The lid of a draught shield also carries two servos. Users want to look in from above. 100 a year.

Datum: the shield's middle. The lid lies on four posts, with 2.9 mm screws at (±73, ±73). Curved panes stand under it at front, right and rear; their outer faces reach 93 mm from the middle.

To fit:
- arm servo, shaft down at (-97, -50): body 40.4 × 20 mm, long side in y, centred at y -60.1. Its ears lie on the lid, with M3 screws at x -102 and -92, y -84.9 and -35.4. Stall torque 1.8 N m.
- funnel below, at (-9.9, -22.9), with 2.9 mm screws 25 mm in front and behind. Powder is dropped in through a collar of 24 mm bore.
- a micro servo on the funnel, 22.8 × 12.2 mm, long side in y, which rises through the lid at (34.1, -17.6).
- a servo lead with its plug near (-72, -52), through 11 mm.

People look in from above, so the lid is clear cast acrylic. It is flat and full of odd openings, which is laser work, with no tool to pay for.

The outline is a square with bulging sides, 99 mm from the middle at most, so it covers the panes by 6 mm. The arm servo's shaft is at x -97, right at that edge. There I add a rounded tab, 46 × 68 mm, that reaches x -112 and surrounds the servo's window and screws.

If the arm is blocked, the servo twists the lid with 1.8 N m. Four screws at about 25 mm from their centre share it, 18 N each, which 3 mm of acrylic can bear. The servo's shaft is only 33 mm from the front left post, so the arm's weight has a short way down.

The arm servo's window has 0.25 mm of play a side. The micro servo is held by the funnel, so its window has 1 mm.

CAD program (OpenSCAD, mm):

```openscad
// Shield lid.

$fn = 96;

CLEAR_3 = 3.4;
SERVO_L = 40.4;
SERVO_W = 20;
SERVO_NOSE = 10.1;
SERVO_EARS = [-34.85, 14.65];
SERVO_EAR_PITCH = 10;
SERVO_HOLES = [for (x = SERVO_EARS, side = [-1, 1]) [x, side * SERVO_EAR_PITCH / 2]];
MICRO_L = 22.8;
MICRO_W = 12.2;
MICRO_NOSE = 6.1;
SHIELD_POST = 73;
LID_T = 3;
SHIELD_POSTS = [for (x = [-SHIELD_POST, SHIELD_POST], y = [-SHIELD_POST, SHIELD_POST]) [x, y]];
TIP_LEAD_HOLE = [-72, -52];
TIP_LEAD_D = 11;
SWING_AT = [-97, -50];
ARM_REACH = 88;
PAN_ANGLE = 2;
WEIGH_SIDE = 24;
CHARGE_GATE = 44;
CHARGE_SCREWS = [[0, -25], [0, 25]];
PAN_AT = SWING_AT + [
    ARM_REACH * cos(PAN_ANGLE) - WEIGH_SIDE * sin(PAN_ANGLE),
    ARM_REACH * sin(PAN_ANGLE) + WEIGH_SIDE * cos(PAN_ANGLE)
];

SERVO_MID = SERVO_NOSE - SERVO_L / 2;
MICRO_MID = MICRO_NOSE - MICRO_L / 2;

SHIELD_SIDE = 99;    // middle of a bulging side
SHIELD_CORNER = [87, 69];    // where the side meets the cut corner
SIDE_STEPS = 48;

SWING_SCREWS = [for (p = SERVO_HOLES) SWING_AT + [p.y, p.x]];
CHARGE_MOUTH = 24;

module holes(points, d) {
    for (p = points)
        translate(p) circle(d = d);
}

module rounded_rectangle(size, r) {
    offset(r = r) square([size.x - 2 * r, size.y - 2 * r], center = true);
}

// A square with bulging sides and cut corners.
module shield_face() {
    bulge = SHIELD_SIDE - SHIELD_CORNER.x;
    r = (pow(SHIELD_CORNER.y, 2) + pow(bulge, 2)) / (2 * bulge);
    half = asin(SHIELD_CORNER.y / r);
    side = [for (i = [0 : SIDE_STEPS])
        let (a = half * (2 * i / SIDE_STEPS - 1))
        [SHIELD_SIDE - r + r * cos(a), r * sin(a)]];
    polygon([for (quarter = [0 : 3], p = side)
        let (c = cos(90 * quarter), s = sin(90 * quarter))
        [c * p.x - s * p.y, s * p.x + c * p.y]]);
}

module lid() {
    linear_extrude(LID_T)
        difference() {
            union() {
                shield_face();
                translate(SWING_AT + [8, SERVO_MID])
                    rounded_rectangle([46, 68], 8);
            }
            translate(SWING_AT + [0, SERVO_MID])
                rounded_rectangle([SERVO_W + 0.5, SERVO_L + 0.5], 1);
            translate(PAN_AT + [CHARGE_GATE, -MICRO_MID])
                rounded_rectangle([MICRO_W + 2, MICRO_L + 2], 1.5);
            holes(SHIELD_POSTS, CLEAR_3);
            translate(PAN_AT) holes(CHARGE_SCREWS, CLEAR_3);
            holes(SWING_SCREWS, CLEAR_3);
            holes([PAN_AT], CHARGE_MOUTH);
            holes([TIP_LEAD_HOLE], TIP_LEAD_D);
        }
}

lid();
```
